An oil level gauge screws into this socket on the steel cover of a sealed outdoor transformer, where oil at up to 100 °C and 30 kPa stands right below. Taking the top of the 6 mm cover as datum, the socket sits in a 46.5 mm hole and must present its gasket face at 16 mm, because the gauge's float is set from there. The gauge has an M39 x 2 thread that reaches 19 mm below this face, and a gasket of 52 x 38 x 2 mm to be squeezed to 1.6 mm; cover bolts leave 45 mm free round the axis, the socket may not stand out below the cover, and the yearly number is 500.

This is a threaded ring with a spigot, turned from thick-walled S235 tube. The steel welds to the cover, and tube saves boring out a solid bar.

The spigot is 46 across and 6 long, so it fills the cover's hole and ends flush with its underside. Above it the ring widens to 53, and that shoulder rests on the cover, which fixes the gasket face at 16 without a jig for height. After its 0.5 edge break the top is flat out to 52, just what the gasket covers.

The M39 thread is 17 long, of which the gauge uses 12.6. Below it the bore opens to 40, which still leaves a 3 mm wall in the spigot. Thread and gasket face are cut in one chucking, so the gauge stands square and presses its gasket evenly. Both are masked when the welded cover is painted.

The model, in CadQuery:

```python
"""Gauge socket."""

import cadquery as cq

UNDERCUT_W = 5
INNER_UNDERCUT = 0.5
EDGE_BREAK = 0.5
COVER_T = 6
GAUGE_D = 53
SOCKET_H = 16
SOCKET_SPIGOT = 46
SOCKET_THREAD_D = 39
SOCKET_THREAD_END = UNDERCUT_W - COVER_T

GAUGE_SOCKET = [
    # spigot
    (SOCKET_SPIGOT / 2 - EDGE_BREAK, -COVER_T),
    (SOCKET_SPIGOT / 2, -COVER_T + EDGE_BREAK),
    (SOCKET_SPIGOT / 2, 0),
    # gauge diameter
    (GAUGE_D / 2, 0),
    (GAUGE_D / 2, SOCKET_H - EDGE_BREAK),
    (GAUGE_D / 2 - EDGE_BREAK, SOCKET_H),
    # the thread, and below it the wider bore, open at the bottom
    (SOCKET_THREAD_D / 2, SOCKET_H),
    (SOCKET_THREAD_D / 2, SOCKET_THREAD_END),
    (SOCKET_THREAD_D / 2 + INNER_UNDERCUT, SOCKET_THREAD_END),
    (SOCKET_THREAD_D / 2 + INNER_UNDERCUT, -COVER_T),
]

result = (
    cq.Workplane("XZ")
    .polyline(GAUGE_SOCKET)
    .close()
    .revolve(360, (0, 0, 0), (0, 1, 0))
)
```
